A small knife for cutting wine foil folds into the back of a corkscrew's handle. All sizes are from its 2.5 mm pin, with the knife shut: the handle's back edge lies 3.8 mm behind the pin, and the slot for the blade, 4 mm wide at the pin with washers filling the rest, ends 63.3 mm along; in front, a flat spring bears 3.2 mm from the pin, can lift 1 mm, ends square 3.8 mm beyond the pin on the tail side, comes no closer than 4.0 mm in front of the pin's line along the blade, and is backed solidly from 12 to 24 mm along. The spring must hold the knife shut and straight open; a thumbnail opens it, a palm may press 80 N on its back 39 mm along without the edge touching the spring, and 200,000 a year must stay sharp in wet use.

Stainless 420 strip, 1.6 mm thick, is blanked, hardened to 53 HRC and then ground, so that the edge never sees the furnace. It takes an edge and stands up to wine.

The tang has two opposite flats, 3.2 mm from the pin, one for shut and one for open. Its round heel, at 4.1 mm, lifts the spring 0.9 mm on the way, over corners of R0.8. Open, a shoulder butts on the spring's end; a small relief in its corner makes room for the square edge.

Shut, a kick 16 mm from the pin lands where the spring is backed. A palm's 80 N becomes 80 × 39 / 16 = 195 N there, while the edge stays 2 mm off the spring.

The blade's back stands about 4 mm out of the handle, which exposes a nail nick some 15 mm long and 0.7 mm deep. Each face is ground at 4° and honed at 18°. The tip lies 62.7 mm along, inside the slot.

The model, in CadQuery:

```python
"""Knife."""

from math import asin, atan2, cos, degrees, radians, sin, sqrt, tan
import cadquery as cq

KNIFE_PIVOT = cq.Vector(6.9, 8.9)
SHEET = 1.2  # of handle and lever
PIVOT_RIVET = (2.5, 3.4, 0.6, 0.45)  # raised countersunk heads
PLAY = 0.1
PIVOT_HOLE = PIVOT_RIVET[0] + PLAY
BLADE_T = 1.6
GRIP_BELLY = -0.9
TAB_Y = 27
CAM, HEEL, HEEL_R = 3.2, 4.1, 0.8  # the tang's flats, its round end, its corners
KICK = 16  # shut, it rests on the spring where the handle's tab backs it
SHOULDER, SHOULDER_TOP = 3.8, 5.7  # butts on the spring's end when open
RELIEF_R = 0.5  # in the shoulder's corner, for the spring's square end
SPINE = [(6.6, 19.8), (7.9, 39), (7.4, 48), (6.4, 55.5), (4.4, 60.8), (1.2, 62.7)]  # its tip lies deep in the handle
EDGE = [(-2, 17.5), (-2, 40)]  # its straight part
GRINDS = [(0.15, 4), (0, 18)]  # flat grind and honed edge: half thickness at the edge, slope
NICK_AT = cq.Vector(6.8, 41.5, 0.1)  # the nail nick's deepest point
NICK_R, NICK_W, NICK_SLOPE = 40, 3, 14
SPRING_T = 2.5

KNEE = cq.Vector(GRIP_BELLY + SHEET + SPRING_T / 2, TAB_Y)
REACH = KNIFE_PIVOT - KNEE
CAM_TURN = 180 + degrees(atan2(-REACH.x, REACH.y) - asin((CAM + SPRING_T / 2) / REACH.Length))
CAM_FRAME = cq.Location((0, 0, 0), (0, 0, 1), CAM_TURN)  # the knife's flats lie along the spring's leg

# The belly is an arc, tangent to the edge's straight part, that ends at the tip
BELLY_X, BELLY_Y = SPINE[-1][0] - EDGE[1][0], SPINE[-1][1] - EDGE[1][1]
BELLY_R = (BELLY_X**2 + BELLY_Y**2) / (2 * BELLY_X)
BELLY_LENGTH = 2 * BELLY_R * atan2(BELLY_X, BELLY_Y)


def on(frame, x, y):
    """A point given in a frame."""
    return (frame * cq.Location((x, y, 0))).toTuple()[0][:2]


def on_belly(length):
    """The point so far along the belly from the straight part."""
    angle = length / BELLY_R
    return (EDGE[1][0] + BELLY_R * (1 - cos(angle)), EDGE[1][1] + BELLY_R * sin(angle))


def bevel(height, slope, reach, run_out=1):
    """What a wheel grinds off: the face rises inward from the cutting edge, from that height."""
    rise = tan(radians(slope))
    # From so far beyond the tip to the heel
    start = on_belly(BELLY_LENGTH + run_out)
    angle = (BELLY_LENGTH + run_out) / BELLY_R
    foot = cq.Wire.assembleEdges([
        cq.Edge.makeThreePointArc(cq.Vector(*start), cq.Vector(*on_belly(BELLY_LENGTH / 2)), cq.Vector(*EDGE[1])),
        cq.Edge.makeLine(cq.Vector(*EDGE[1]), cq.Vector(*EDGE[0])),
    ])
    plane = cq.Plane(
        origin=(*start, height),
        xDir=(cos(angle), -sin(angle), 0),
        normal=(-sin(angle), -cos(angle), 0),
    )
    return (
        cq.Workplane(plane)
        .polyline([(-0.2, -0.2 * rise), (reach, reach * rise), (reach, reach * rise + 5), (-0.2, reach * rise + 5)])
        .close()
        .sweep(foot, transition="transformed")
    )


flat = sqrt(HEEL**2 - CAM**2)
kick, front, heel, back, *shoulder = (on(CAM_FRAME, *p) for p in (
    (-CAM, KICK), (-CAM, -flat), (0, -HEEL), (CAM, -flat), (CAM, SHOULDER), (SHOULDER_TOP, SHOULDER)))
corners = [cq.Vector(*p) for p in (kick, front, back)]
relief = on(CAM_FRAME, CAM + RELIEF_R / 2, SHOULDER - RELIEF_R / 2)

knife = (
    cq.Workplane("XY", origin=(0, 0, -BLADE_T / 2))
    .moveTo(*EDGE[0])
    .lineTo(*kick)
    .lineTo(*front)
    .threePointArc(heel, back)
    .lineTo(*shoulder[0])
    .lineTo(*shoulder[1])
    .spline(SPINE, includeCurrent=True)
    .threePointArc(on_belly(BELLY_LENGTH / 2), EDGE[1])
    .close()
    .extrude(BLADE_T)
    .edges("|Z")
    .filter(lambda e: any((e.Center() - p).Length < 0.01 for p in corners))
    .fillet(HEEL_R)
    .faces(">Z")
    .workplane(origin=(0, 0, 0))
    .hole(PIVOT_HOLE)
    .pushPoints([relief])
    .circle(RELIEF_R)
    .cutThruAll()
)

for height, slope in GRINDS:
    ground = bevel(height, slope, BLADE_T / 2 / tan(radians(slope)))
    knife = knife.cut(ground).cut(ground.mirror("XY"))

nick_plane = cq.Plane(
    origin=NICK_AT,
    xDir=(0, 1, 0),
    normal=(cos(radians(NICK_SLOPE)), 0, -sin(radians(NICK_SLOPE))),
)
nick = cq.Workplane(nick_plane).center(0, NICK_R).circle(NICK_R).extrude(-NICK_W)

result = knife.cut(nick)
```
